We need the piece that joins two folding blades to the motor of a spray drone. It sits on the motor's flat top, which has four M6 threads on a 36 mm circle, at 45° to the line of the blades. A shaft collar, 21.95 mm across, stands 3 mm out of the middle and is the datum.

Each blade swings by hand about an upright axis 42 mm from the centre. An M8 screw from above forms that axis, inside a steel bush 20.6 mm high, and a 5 mm plate ties the two bushes together on top. The washers under the blade roots are 38 mm across. The roots themselves are 40 mm across and start 1 mm above your part.

At 2,500 rpm a blade pulls outward with about 5 kN and lifts 245 N, centred some 533 mm from the axis. Spray mist is constant. Build rate: 800 a year.

The blades' lift bends the hub as well as pulling it. At the pivot the moment is 245 × 0.49 = 120 N m. Hub and top plate carry it as a pair, 28.6 mm apart between their middles, so the hub gets another 4.2 kN of tension. Its narrowest section, 28 × 11 mm, then sees 9,200 / 308 = 30 MPa. That is low, but part of it pulses with every turn in forward flight, and the blade screws need strong threads, so I take 7075-T6.

The 11 mm thickness gives the M8 threads depth. The plan is a dog bone: 38 mm ends under the washers, and a 50 mm middle that leaves metal outside the four M6 holes. Fillets of 6.5 mm join them.

A 22 mm bore fits the shaft's collar and centres the hub, so the screws don't have to. Its lower edge has a 0.5 mm lead-in. I mill it from plate, then tumble and anodise it.

CAD program (FreeCAD, mm):

```python
"""Propeller hub."""

import FreeCAD as App
import Part
from FreeCAD import Vector
from math import cos, radians, sin, sqrt

CLEAR = {3: 3.4, 4: 4.5, 5: 5.5, 6: 6.6, 8: 9.0}
LEAD_IN = 0.5
COLLAR_D = 22
HUB_T, HUB_D, HUB_END_D, HUB_PCD, BLADE_PIVOT = 11, 50, 38, 36, 42


def up(places, z, d, depth):
    return [Part.makeCylinder(d / 2, depth, Vector(x, y, z)) for x, y in places]


HUB_SCREWS = [(HUB_PCD / 2 * cos(radians(a)), HUB_PCD / 2 * sin(radians(a))) for a in (45, 135, 225, 315)]
PIVOTS = [(s * BLADE_PIVOT, 0) for s in (1, -1)]
HUB_BORES = [*up(HUB_SCREWS, 0, CLEAR[6], HUB_T), *up(PIVOTS, 0, 8, HUB_T)]


def fillet_arc(start, end, center, radius):
    middle = center + ((start - center) + (end - center)).normalize() * radius
    return Part.Arc(start, middle, end).toShape()


def dog_bone(waist, middle_d, fillet=6.5):
    middle_r, end_r = middle_d / 2, HUB_END_D / 2

    # Fillet centres beside the middle and end circles
    y = waist / 2 + fillet
    x_middle = sqrt((middle_r + fillet) ** 2 - y**2)
    x_end = BLADE_PIVOT - sqrt((end_r + fillet) ** 2 - y**2)

    # Tangent points on the two circles
    k_middle = middle_r / (middle_r + fillet)
    k_end = end_r / (end_r + fillet)
    mx, my = x_middle * k_middle, y * k_middle
    ex, ey = BLADE_PIVOT + (x_end - BLADE_PIVOT) * k_end, y * k_end

    # Counterclockwise, one half after the other
    edges = []
    for s in (1, -1):

        def point(px, py):
            return Vector(s * px, s * py, 0)

        edges += [
            fillet_arc(point(mx, -my), point(x_middle, -waist / 2), point(x_middle, -y), fillet),
            Part.LineSegment(point(x_middle, -waist / 2), point(x_end, -waist / 2)).toShape(),
            fillet_arc(point(x_end, -waist / 2), point(ex, -ey), point(x_end, -y), fillet),
            Part.Arc(point(ex, -ey), point(BLADE_PIVOT + end_r, 0), point(ex, ey)).toShape(),
            fillet_arc(point(ex, ey), point(x_end, waist / 2), point(x_end, y), fillet),
            Part.LineSegment(point(x_end, waist / 2), point(x_middle, waist / 2)).toShape(),
            fillet_arc(point(x_middle, waist / 2), point(mx, my), point(x_middle, y), fillet),
            Part.Arc(point(mx, my), point(0, middle_r), point(-mx, my)).toShape(),
        ]
    return Part.Face(Part.Wire(edges))


def make_propeller_hub():
    part = dog_bone(28, HUB_D).extrude(Vector(0, 0, HUB_T))
    part = part.cut(Part.makeCylinder(COLLAR_D / 2, HUB_T))
    part = part.cut(Part.makeCone(COLLAR_D / 2 + LEAD_IN, COLLAR_D / 2, LEAD_IN))
    for bore in HUB_BORES:
        part = part.cut(bore)
    return part


result = make_propeller_hub()
Part.show(result)
```
